When the arm of our pivot unit swings down, a cross pin ends its travel against a block on the near side plate. Design that block; 300 a year.

Take x rearward from the pivot and z up from the cylinder's axis, with heights counted outward from the plate's seat. The pin is 28 mm across and stands 13.5 mm above the seat. It swings about x 0, z 76 at a radius of 110.7 mm and must stop with its centre at x 12, z -34, moving rearward. It presses with 1.6 kN, repeatedly, amid weld spatter.

The plate offers M6 threads at (45, -26) and (45, -49), an M8 thread at (26, -63), and an 8 mm dowel at (45, -37.5) that stands 8 mm out. The milled seat runs from x -4 to 61 and from z -84 to -15, with its lower rear corner cut from (26, -84) to (61, -56). The plate itself is cut away where the pin swings past: its front edge runs down x 29 to z -51, then to (14, -54) and (3, -82), and in front of that nothing carries the block. Stay below the pivot boss, 32 mm above the seat.

The pin must stop at x 12, so the landing face stands 14 mm further on, at x 26. The block is laser-cut from 42CrMo4, 20 mm thick, then milled for the pin and hardened, since the pin lands on a narrow line every cycle.

The milled pocket is 15 mm deep. It clears the pin's end by 1.5 mm and leaves a 5 mm lip outside. The pocket's lower side is at z -50. The pin dips to z -48.7 on its way, so it passes 1.3 mm above. Below that, a foot reaches forward to the M8 screw.

The pin's push runs along the seat, where screws hold only by friction. The dowel takes it: 1.6 kN on 50 mm² is 32 MPa in shear. Its hole in the block is 8.1 mm, so it still slips on after hardening. The screw holes have clearance for the same reason. Push the block rearward against the dowel before tightening the screws, or the pin can shift it by up to 0.1 mm later. Inside corners are rounded, 7 mm in the pocket's corner and 1 mm at the lip, so that they don't crack in hardening.

The part in CadQuery (millimetres):

```python
"""Lower stop near. X is rearward from the pivot, Y is up from the cylinder's axis (the brief's z), and Z is outward from the plate's seat."""

import math
import cadquery as cq

LEAD = 0.5  # lead-in chamfer of bores, pins and spigots
ROOT_R = 1  # inside corners of milled pieces that are hardened
CLEAR = {5: 5.5, 6: 6.6, 8: 9, 10: 11}
STOP_T = 20
LOWER_STOP = [(3, -52), (12, -78), (24, -82), (58, -55), (58, -18), (34, -18)]
LOWER_STOP_R, LOWER_LIP_T = 2, 5
LOWER_POCKET_Z, LOWER_POCKET_R = -50, 7  # the pin's seat behind the lip
LOWER_SCREWS_AT, LOWER_BUTTON_AT = [(45, -26), (45, -49)], (26, -63)
STOP_DOWEL_AT = (45, -37.5)
STOP_DOWEL_D = 8
STOP_DOWEL_IN = 8
STOP_PIN_AT = (-110, -12)  # from the pivot, with the arm raised; a quarter turn down brings it to x 12
STOP_PIN_D = 28
LOWER_FACE = -STOP_PIN_AT[1] + STOP_PIN_D / 2
STOP_DOWEL_HOLE = STOP_DOWEL_D + 0.1  # still a slip fit when it is hardened


def dowel_hole(point=140):
    """The stepped dowel hole from z = 0 upward. point: the drill's angle."""
    r, drill_r = STOP_DOWEL_HOLE / 2, (STOP_DOWEL_D - 0.2) / 2
    ream, deep = STOP_DOWEL_IN + 1, STOP_DOWEL_IN + 3
    tip = deep + drill_r / math.tan(math.radians(point / 2))
    return (
        cq.Workplane("XZ")
        .polyline([(0, 0), (r + LEAD, 0), (r, LEAD), (r, ream), (drill_r, ream), (drill_r, deep), (0, tip)])
        .close()
        .revolve(360, (0, 0), (0, 1))
    )


seat = (
    cq.Workplane("XY", origin=(-20, LOWER_POCKET_Z, 0))
    .box(LOWER_FACE + 20, -LOWER_POCKET_Z, STOP_T - LOWER_LIP_T, centered=False)
    .edges("|Z")
    .fillet(LOWER_POCKET_R)
    .faces(">Z")
    .edges()
    .fillet(ROOT_R)
)

stop = (
    cq.Workplane("XY")
    .polyline(LOWER_STOP)
    .close()
    .extrude(STOP_T)
    .edges("|Z")
    .fillet(LOWER_STOP_R)
    .cut(seat)
    .faces(">Z")
    .workplane(origin=(0, 0, 0))
    .pushPoints(LOWER_SCREWS_AT)
    .hole(CLEAR[6])
    .faces(">Z")
    .workplane(origin=(0, 0, 0))
    .pushPoints([LOWER_BUTTON_AT])
    .hole(CLEAR[8])
    .cut(dowel_hole().translate((*STOP_DOWEL_AT, 0)))
)

result = stop
```
